The tilt joint of our reading lamp is held together by a nut that also sets how stiffly the shade moves. It is in full view at the joint's end, so it should look like a finished cap.

Datum: the end face of the joint's barrel, 29 across. From it rises an M8x1 stud, threaded up to about 11 and ending at 13.5. Round the stud lie a nylon washer and a steel washer, both 19 across, then two disc springs, 16 across, whose outer edge meets your nut at 3.9. As fitted they press with 410 N, and another 0.22 would flatten them.

At assembly the nut is turned until the joint slips at the right torque, and it must then stay there. It may not touch the barrel. Allow 20 mm of height. Dry rooms; 20,000 pieces.

The nut has to press, adjust and hide the stack. I turn it from free-cutting steel bar as a blind cap, 21.5 across and 15 long.

A recess, 19.5 across and 3.4 deep, drops over the washers with 0.25 all round, and its floor takes the springs' outer edge. The skirt then ends 0.5 above the barrel. Since the springs go flat after 0.22, the skirt can't touch first and spoil the setting.

The M8x1 thread is 9.1 long, of which about 7 engage the stud. The hole goes on to 14 for the tap, leaving a 1 mm floor. That floor is 1 mm beyond the stud's end, so the nut never bottoms while it is being set.

Outside, it steps down to 17.5 toward the end, with rounded edges. Two flats, 16 apart and 6 long, are milled there for a spanner, because a round cap could not be set finely against a torque gauge. Thread locker holds the setting. It is painted, with the thread masked.

The model, in CadQuery:

```python
"""Cap nut."""

import cadquery as cq

FINE_PITCH = 1
STUD_D = 8
CAP_D, CAP_END_D, CAP_STEP, CAP_L = 21.5, 17.5, 7.5, 15
CAP_RECESS_D, CAP_RECESS, CAP_HOLE_L, CAP_THREAD_L = 19.5, 3.4, 14, 12.5
CAP_FLATS, CAP_FLATS_L = 16, 6  # for a spanner


def section(*corners):
    """Half section of a round piece, through corners (r, z) or (r, z, fillet radius)."""
    points = [c[:2] for c in corners]
    half = cq.Sketch().polygon(points + points[:1])
    for r, z, radius in (c for c in corners if len(c) == 3):
        half = half.vertices(cq.selectors.NearestToPointSelector((r, z, 0))).fillet(radius).reset()
    return half


def cap_blank():
    """Its skirt stands on z = 0 and hides the springs."""
    r, end, recess, core = CAP_D / 2, CAP_END_D / 2, CAP_RECESS_D / 2, (STUD_D - FINE_PITCH) / 2
    outside = (r, 0, 0.5), (r, CAP_STEP, 2), (end, CAP_STEP + 1), (end, CAP_L, 2.5), (0, CAP_L)
    inside = (0, CAP_HOLE_L), (core, CAP_HOLE_L), (core, CAP_THREAD_L), (STUD_D / 2, CAP_THREAD_L), (STUD_D / 2, CAP_RECESS), (recess, CAP_RECESS), (recess, 0)
    return (
        cq.Workplane("XZ")
        .placeSketch(section(*outside, *inside))
        .revolve(360, (0, 0, 0), (0, 1, 0))
    )


flats = (
    cq.Workplane("XY", origin=(0, 0, CAP_L - CAP_FLATS_L))
    .rarray(CAP_FLATS + CAP_D, 1, 2, 1)
    .box(CAP_D, CAP_D, CAP_L, centered=(True, True, False))
)

result = cap_blank().cut(flats)
```
